- A 12 kg battery stands in a mobile robot. This part keeps it from hopping when a wheel drops off a door sill: allow 120 N upward.
- Datum: pack centre in plan, top of the steel base plate in height.
- The pack is 300 wide and 175 long; its underside is at 21.5 and its top at 221.5.
- It must slide out rearward with this part still in place.
- Two felt pads, 50 x 26 and 5 thick when free, are bonded under this part, centred 123 to either side. They work squeezed by a fifth.
- The base plate has M4 threads 171 to either side, 25 behind the centre.
- Leads pass 162 out to either side, above a height of 170. Keep below 232.
- Needed: 200 a year. Dry, indoors.

Holding down without blocking the way out means a bridge over the pack, open front and rear. I make it as a hat from one 30 mm strip of 2 mm DC01, laser-cut, bent four times and zinc-plated.

The underside of the top is at 225.5, which leaves 4 mm over the pack and squeezes the 5 mm felt by a fifth. The legs stand 3 mm off the pack's sides, so it slides without scraping, and their outer faces at 155 clear the leads. The feet turn outward, where a key reaches their M4 screws from above; the holes are 4.5.

The pads sit near the legs, which keeps the bending moment of an upward jolt small: 60 N x 32 mm over a section modulus of 30 x 2² / 6 = 20 mm³ is about 96 MPa, below the yield of this steel.

CAD program (OpenSCAD, mm):

```openscad
/* Battery strap. The datum, the pack's centre in plan on top of the base plate, lies at (0, 195, 104) here; +y points rearward, +z up. */

$fn = 96;
eps = 0.01;

SIDES = [1, -1];
CLEAR_M4 = 4.5;  // clearance holes
CHASSIS_Z = 104;
BATTERY = [300, 175, 200];
BEARER = 20;
TRAY_T = 1.5;
BATTERY_Z = CHASSIS_Z + BEARER + TRAY_T;
STRAP_W = 30;
STRAP_T = 2;
STRAP_PAD = 4;
STRAP_X = 171;
STRAP_Y = 220;

leg = BATTERY[0] / 2 + 3 + STRAP_T;
top = BATTERY_Z + BATTERY[2] + STRAP_PAD + STRAP_T;

// Bends: inside and outside radius, and their centres on the right
inner = STRAP_T;
outer = inner + STRAP_T;
foot_bend = [leg + inner, CHASSIS_Z + outer];
top_bend = [leg - outer, top - outer];

function reversed(points) = [for (i = [len(points) - 1 : -1 : 0]) points[i]];

// The right half of an outline, completed by its mirror.
function symmetric(points) =
    concat(points, [for (p = reversed(points)) [-p[0], p[1]]]);

function arc(centre, r, from, to) =
    let (steps = $fn / 4)
    [for (i = [0 : steps]) let (a = from + (to - from) * i / steps)
        centre + r * [cos(a), sin(a)]];

// One face of the sheet, from the right foot to the left one.
function sheet_face(foot_r, top_r) = symmetric(concat(
    [[STRAP_X + 11, foot_bend[1] - foot_r]],
    arc(foot_bend, foot_r, 270, 180),
    arc(top_bend, top_r, 0, 90)
));

module section() {
    polygon(concat(sheet_face(inner, outer), reversed(sheet_face(outer, inner))));
}

// Holes along the shanks of the strap's screws
module holes(d, depth = 12) {
    for (s = SIDES)
        translate([s * STRAP_X, STRAP_Y, CHASSIS_Z + STRAP_T - depth])
            cylinder(d = d, h = depth + eps);
}

module strap() {
    difference() {
        translate([0, STRAP_Y, 0])
            rotate([90, 0, 0])
                linear_extrude(height = STRAP_W, center = true)
                    section();
        holes(CLEAR_M4);
    }
}

strap();
```
